- Front edge of a model aircraft's rudder; it holds the hinges and lets the rudder swing 38° each way.
- Datum: the hinge line, at the rudder's lower end.
- The fin's flat rear face, 9 mm thick, is 1 mm ahead of the hinge line.
- The rudder's frame begins 8 mm behind the line. It is 9 mm thick over its skins and 448 mm high there, and its top edge rises backwards at 45°.
- Four pin hinges with 3.9 mm round shanks lie on the line, pointing fore and aft, at 15, 56, 223 and 390 mm.
- Control cables pull on a horn at 35.5 mm; the rudder's moment is about 2 N·m.
- Slipstream and engine vibration; low weight matters.
- One per aircraft, 150 a year.

Swing decides the section. I bevel the front 35° on each side to a ridge on the hinge line. At 38° the leading corner then comes only 0.3 mm ahead of the line, which leaves 0.7 mm to the fin. A square front on the hinge line would strike the fin at about 13°.

The strip is 9 mm thick, flush with the rudder's skins, and 8 mm deep. Four 4 mm holes run straight through for the hinge shanks and leave 2.5 mm of wood on each side. The shanks go on into the frame behind, so they also dowel the spar to it while the glue is wet.

Cedar keeps it light. It is sawn from bevelled strip, square below and mitred 45° on top to carry on the rudder's outline, then drilled in a jig, and painted once it is glued on.

The part in CadQuery (millimetres):

```python
"""Rudder spar. X runs forward from the hinge line and Y up along it; the rudder's lower end is at Y = 10, so heights here are 10 mm more than in the brief."""

from math import radians, tan
import cadquery as cq

SKIN = 0.5
HINGE_D = 4
BEVEL = 35
TAIL_CORE, EDGING = 8, 8
TAIL_T = TAIL_CORE + 2 * SKIN
RUDDER_CORNERS = [(-EDGING, 10), (-EDGING, 458), (-37, 486), (-132, 479), (-246, 22), (-80, 10)]
RUDDER_HINGE_Z = (25, 66, 233, 400)  # two hinges straddle the rudder horn


def bevelled(apex):
    """The profile with the vee that lets a control surface swing."""
    shoulder = apex - TAIL_T / 2 * tan(radians(BEVEL))
    return [
        (apex, 0),
        (shoulder, TAIL_T / 2),
        (-EDGING, TAIL_T / 2),
        (-EDGING, -TAIL_T / 2),
        (shoulder, -TAIL_T / 2),
    ]


profile = bevelled(0)
start = RUDDER_CORNERS[0][1]
end = RUDDER_CORNERS[1][1] - EDGING

# 45 degree mitre at the top end, through (0, end)
reach = 3 * EDGING
mitre = (
    cq.Workplane("XY")
    .polyline([(-reach, end + reach), (reach, end + reach), (reach, end - reach)])
    .close()
    .extrude(TAIL_T, both=True)
)

hinge_holes = (
    cq.Workplane("YZ")
    .pushPoints([(y, 0) for y in RUDDER_HINGE_Z])
    .circle(HINGE_D / 2)
    .extrude(20, both=True)
)

result = (
    cq.Workplane("XZ", origin=(0, start, 0))
    .polyline(profile)
    .close()
    .extrude(-(end + 2 * EDGING - start))
    .cut(mitre)
    .cut(hinge_holes)
)
```
